Between a probe's parachute riser and its three suspension cords sits a swivel, so that the probe can spin. Design its outer body, which holds the bearings and the cords.

- **Spindle:** 25 mm journal. From the body's lower face, its thrust shoulder is at 8.5 mm and its end at 39.5 mm, where a turning fork sits.
- **Bearings:** thrust bearing 51205 (47 mm across, 15 mm high) on the shoulder; radial bearing 6805 (37 mm across, 7 mm wide) above.
- **Cords:** three, 120 degrees apart and 8 mm thick, each looped round a bush 20 mm across and 19.6 mm long on an M12 × 45 bolt. They are sewn together 260 mm further down, so the swivel hangs in line with the riser.
- **Load:** 30 kN, possibly all on one cord.
- **Stowed:** in a well 58.8 mm wide; from 7 mm up it opens to 152 mm.

It works in gas at -150 °C, but the probe keeps it near -10 °C until the parachute is drawn out, seconds before the 30 kN. Quantity: one.

The spindle pulls up through the thrust bearing, so the body needs a lip above that bearing. The lip begins at 23.5 mm and is 7 to 8 mm thick; the radial bearing sits on it in a tight seat. The top ends at 38.5 mm, 1 mm below the turning fork.

Both seats are turned in one piece of heat-treated 42CrMo4. This steel is brittle at -150 °C, but the opening shock comes before it can cool that far, and afterwards it bears only the probe's weight. The body is 58 mm across to enter the well. Above 14.5 mm it has a flange 24 mm thick, which is milled into three forks with 12 mm cheeks and 20 mm slots.

The bolts lie at 52 mm radius. Bush and cord then reach in to about 34 mm and just clear the slot's end at 33 mm. Closer in, the cord would rub. The slot's end is squared, with corners of 4 mm radius. A half round of 10 mm radius would touch the cord when it lies over 3 mm to one side, and the bush lets it slide nearly 6 mm.

With all 30 kN on one fork, its root bends under 30 × 19 = 570 N m, which gives about 250 MPa in two cheeks of 12 by 24 mm. Tumbling takes off the edges that could cut a cord.

The model, in CadQuery:

```python
"""Swivel housing. Its flange is cut into three forks."""

from math import ceil, hypot
import cadquery as cq

POST_AZ = 30
CORNER = 4
SWIVEL_D = 58
SWIVEL_HUB_R = 33
SWIVEL_FLANGE = 24
SWIVEL_LIP = 8
LEG_R = 52
SWIVEL_BEARING, THRUST_BEARING, THRUST_Z = (25, 37, 7, 28.8), (25, 47, 15), 8.5  # 6805, 51205
FORK_W = 44
FORK_SLOT = 20
FORK_END = 12
FORK_BOLT = 12
FORK_HOLE = 12.2
FORK_FILLET = 6.5
LEAD_IN, GLUE, SEAT_FIT = 0.5, 0.05, 0.016  # SEAT_FIT: a bearing's seat is so much under size (N7)
SWIVEL_BEARING_Z = THRUST_Z + THRUST_BEARING[2] + SWIVEL_LIP
SWIVEL_H = SWIVEL_BEARING_Z + SWIVEL_BEARING[2]


def around(count, first=0):
    return [first + 360 * k / count for k in range(count)]


def axis_distance(edge):
    return hypot(edge.Center().x, edge.Center().y)


def bolt_holes(body):
    """A close hole in one cheek and a thread in the other."""
    for d, side in ((FORK_HOLE, 1), (FORK_BOLT, -1)):
        hole = (
            cq.Workplane("XZ", origin=(LEG_R, -side * FORK_W / 2, SWIVEL_H - SWIVEL_FLANGE / 2))
            .circle(d / 2)
            .extrude(-side * (FORK_W / 2 - 1))
        )
        for azimuth in around(3, POST_AZ):
            body = body.cut(hole.rotate((0, 0, 0), (0, 0, 1), azimuth))
    return body


def make_swivel_blank():
    """The housing as it is turned, with a full flange."""
    thrust, seat, lip, r, flange = THRUST_BEARING[1] / 2 + GLUE, (SWIVEL_BEARING[1] - SEAT_FIT) / 2, THRUST_Z + THRUST_BEARING[2], SWIVEL_D / 2, SWIVEL_H - SWIVEL_FLANGE
    neck, shoulder, rim = SWIVEL_BEARING[0] / 2 + 1, seat - 2, ceil(hypot(LEG_R + FORK_END, FORK_W / 2))
    return (
        cq.Workplane("XZ")
        .polyline([
            (thrust + LEAD_IN, 0), (r - 1, 0), (r, 1), (r, flange), (rim, flange), (rim, SWIVEL_H),
            (seat + LEAD_IN, SWIVEL_H), (seat, SWIVEL_H - LEAD_IN), (seat, SWIVEL_BEARING_Z),
            (shoulder, SWIVEL_BEARING_Z), (shoulder, SWIVEL_BEARING_Z - 1), (neck, SWIVEL_BEARING_Z - 1),
            (neck, lip), (thrust, lip), (thrust, LEAD_IN),
        ])
        .close()
        .revolve(360, (0, 0, 0), (0, 1, 0))
    )


reach = LEG_R + FORK_END
arms = (
    cq.Workplane("XY")
    .polarArray(reach / 2, POST_AZ, 360, 3)
    .box(reach, FORK_W, SWIVEL_H, centered=(True, True, False), combine=False)
)
slots = (
    cq.Workplane("XY")
    .polarArray(reach, POST_AZ, 360, 3)
    .rect(2 * (reach - SWIVEL_HUB_R), FORK_SLOT)
    .extrude(SWIVEL_H)
    .edges("|Z")
    .fillet(CORNER)
)  # its square end clears the cord anywhere on the bush
forks = (
    cq.Workplane("XY")
    .circle(SWIVEL_HUB_R)
    .extrude(SWIVEL_H)
    .union(arms)
    .edges("|Z")
    .filter(lambda e: axis_distance(e) < LEG_R)
    .fillet(FORK_FILLET)
    .cut(slots)
    .edges("|Z")
    .filter(lambda e: axis_distance(e) > reach)
    .fillet(CORNER)
)

result = bolt_holes(make_swivel_blank().intersect(forks))
```
